- This door closes the fan bay at the pipe end of a ducted air conditioner and carries its control box.
- Datum: middle of the cabinet's rear bottom edge; y forwards, z up. The door's outer face lies flush with the end wall, at x −767.5.
- Neighbouring panels end at y 366.5 and start again at y 665. Behind each seam a strip takes a screw: y 375.5 and 656, z 105. The strips reach 19 mm in behind the door.
- The top panel's underside is at z 367; its rim is screwed to the door at y 525, z 354.
- The floor panel's upper face is at z 1 and must lift 5 mm to come off.
- Control box, about 2 kg: 200 × 296 mm, centred on y 515.75, z 184. Flange screws at y 402.75 and 628.75, z 74 and 294.
- Its service cover, 204 × 268 mm, sits outside on a gasket, centred on z 204. Screws at y 422.75 and 608.75, z 114 and 294.
- Two M20 cable glands at y 440.75 and 490.75, z 55.
- 3,000 a year.

A fitter should reach the terminals without removing the door, so the door is also the control box's front wall. It is 1 mm galvanised steel, punched, folded and powder coated.

The plate is 296.5 mm wide, which leaves 1 mm at each seam. It runs from z 6 to z 365, so the floor panel can rise its 5 mm. Lips 12 mm deep along top and bottom stiffen it. They stop 25 mm short of the sides, clear of the strips behind the seams.

The service window is 170 × 240 mm. Under the 204 × 268 mm cover that leaves a gasket land 17 mm wide at the sides and 14 mm at top and bottom, and the cover's pilots fall in the side lands.

The gland holes are 20.3 mm and lie below the window, so the supply and keypad cables stay put when the cover comes off. Screws that pass through the door get 4.8 mm holes; those that bite into it get 3.2 mm.

The model, in CadQuery:

```python
"""Control door."""

import cadquery as cq

LENGTH, HEIGHT = 1537, 368
T, RIM, GAP = 1, 25, 1  # sheet (its inner bend radius is the same), how far the lips stop short of the sides, gap at seams
KNEE = 2 * T
END, MID = LENGTH / 2, HEIGHT / 2
WALL = END - T
WALL_Z = (3, HEIGHT - 3)
SEAM, RETURN_Y, LIP = 367, 665, 12
DOOR_Y = (SEAM + GAP / 2, RETURN_Y - GAP)
DOOR_SCREW_EDGE, DOOR_SCREW_Z = 8, 105
TRAY_LIFT = 5
DOOR_Z = (T + TRAY_LIFT, WALL_Z[1])
CLEAR = 4.8
PILOT = 3.2
BOX_W = 200
BOX_WINDOW = (170, 240)
WINDOW_Z = 204
BOX_Y = sum(DOOR_Y) / 2
GLANDS, GLAND_D = [(25, -129), (75, -129)], 20  # M20 glands for supply and keypad, straight into the box
SIDES = (1, -1)
TOP_Z = HEIGHT - 14

# (y, z) on the door
SCREWS = {
    "box": [(BOX_Y + s * (BOX_W / 2 + 13), MID + z) for s in SIDES for z in (-110, 110)],
    "box cover": [(BOX_Y + s * (BOX_WINDOW[0] / 2 + 8), WINDOW_Z + z) for s in SIDES for z in (-90, 90)],
    "top bay": [(525, TOP_Z)],
    "door": [(DOOR_Y[0] + DOOR_SCREW_EDGE, DOOR_SCREW_Z), (DOOR_Y[1] - DOOR_SCREW_EDGE, DOOR_SCREW_Z)],
}
GLAND_PLACES = [(BOX_Y - u, MID + v) for u, v in GLANDS]

low, high = DOOR_Z

# Bent sheet with a lip at the top and bottom
fold = (
    cq.Workplane("XZ", origin=(0, DOOR_Y[1] - RIM, 0))
    .moveTo(LIP - WALL, low)
    .lineTo(KNEE - WALL, low)
    .tangentArcPoint((-KNEE, KNEE))
    .lineTo(-WALL, high - KNEE)
    .tangentArcPoint((KNEE, KNEE))
    .lineTo(LIP - WALL, high)
    .lineTo(LIP - WALL, high - T)
    .lineTo(KNEE - WALL, high - T)
    .tangentArcPoint((-T, -T))
    .lineTo(T - WALL, low + KNEE)
    .tangentArcPoint((T, -T))
    .lineTo(LIP - WALL, low + T)
    .close()
    .extrude(DOOR_Y[1] - DOOR_Y[0] - 2 * RIM)
)

result = (
    cq.Workplane("YZ", origin=(-WALL, 0, 0))
    .moveTo(BOX_Y, (low + high) / 2)
    .rect(DOOR_Y[1] - DOOR_Y[0], high - low - 2 * KNEE)
    .extrude(T)
    .union(fold)
    .moveTo(BOX_Y, WINDOW_Z)
    .rect(*BOX_WINDOW)
    .cutBlind(T)
    .pushPoints(SCREWS["door"] + SCREWS["box"])
    .circle(CLEAR / 2)
    .cutBlind(T)
    .pushPoints(SCREWS["top bay"] + SCREWS["box cover"])
    .circle(PILOT / 2)
    .cutBlind(T)
    .pushPoints(GLAND_PLACES)
    .circle((GLAND_D + 0.3) / 2)
    .cutBlind(T)
)
```
